The right arm of a toy robot swings beside its body and must stay in any pose. It ends in an open claw, which is for looks and grips nothing. The pivot is the datum.

- It turns on a fixed pin, 2 mm across, between two plates 4 mm apart.
- The front plate has a window of 8 mm round the pin. The arm rubs on the wood outside it.
- Behind the arm, a foam washer, 10 mm across, takes up 1 mm and presses with 2.9 N.
- Towards the body, a flat face lies 6 mm away and reaches 11 mm above and below the pivot.
- The edge of the body's roof is 9 mm inward and 20 mm up.
- Swing: at least 150 degrees, from hanging to upright.
- Hanging, it may reach 19 mm outward.
- Children handle it, so no sharp points. 5,000 a year.

Foam and gap leave 3 mm for the arm, which suits laser-cut plywood: light, and rough enough to hold by friction.

The root is 11 mm across. It covers the 8 mm window with a 1.5 mm rubbing ring, backs the whole washer, and clears the body's face by 0.5 mm. The eye is 2.1 mm for the 2 mm pin.

With a friction coefficient of 0.3, the ring holds 2.9 x 0.3 x 4.75 = 4 N mm. The arm weighs about 0.6 g, centred 15 mm from the pivot, which asks for only 0.09 N mm.

The stem is 8 mm wide and bows 3 mm towards the body. The claw's centre is 27.5 mm from the pivot. It is 20.5 mm across, with a 10 mm bore, an 8.3 mm mouth and fully rounded tips.

The stem meets the body's face at 4.5 degrees from plumb and the claw meets the roof's edge at 184, so no separate stops are needed.

The model, in build123d:

```python
"""Arm. Hangs along -y, bowed toward the body."""

from build123d import *

T = 3  # the sheet, as measured for each batch
ARM_EYE = 2.1
ARM_ROOT_D = 11  # bears on the front plate all round its window
ARM_L, ARM_W, ARM_BOW = 27.5, 8, 3
CLAW_D, CLAW_BORE, CLAW_GAPE, CLAW_TURN = 20.5, 10, 126, 11

claw = (0, -ARM_L)
with BuildPart() as part:
    with BuildSketch():
        with BuildLine(mode=Mode.PRIVATE):
            spine = ThreePointArc((0, 0), (-ARM_BOW, -ARM_L / 2), claw)
            fingers = CenterArc(claw, (CLAW_D + CLAW_BORE) / 4, CLAW_TURN + CLAW_GAPE / 2 - 90, 360 - CLAW_GAPE)
        SlotArc(spine, ARM_W)
        Circle(ARM_ROOT_D / 2)
        with Locations(claw):
            Circle(CLAW_BORE / 2, mode=Mode.SUBTRACT)
        SlotArc(fingers, (CLAW_D - CLAW_BORE) / 2)
    extrude(amount=T)
    Hole(ARM_EYE / 2)

result = part.part
```
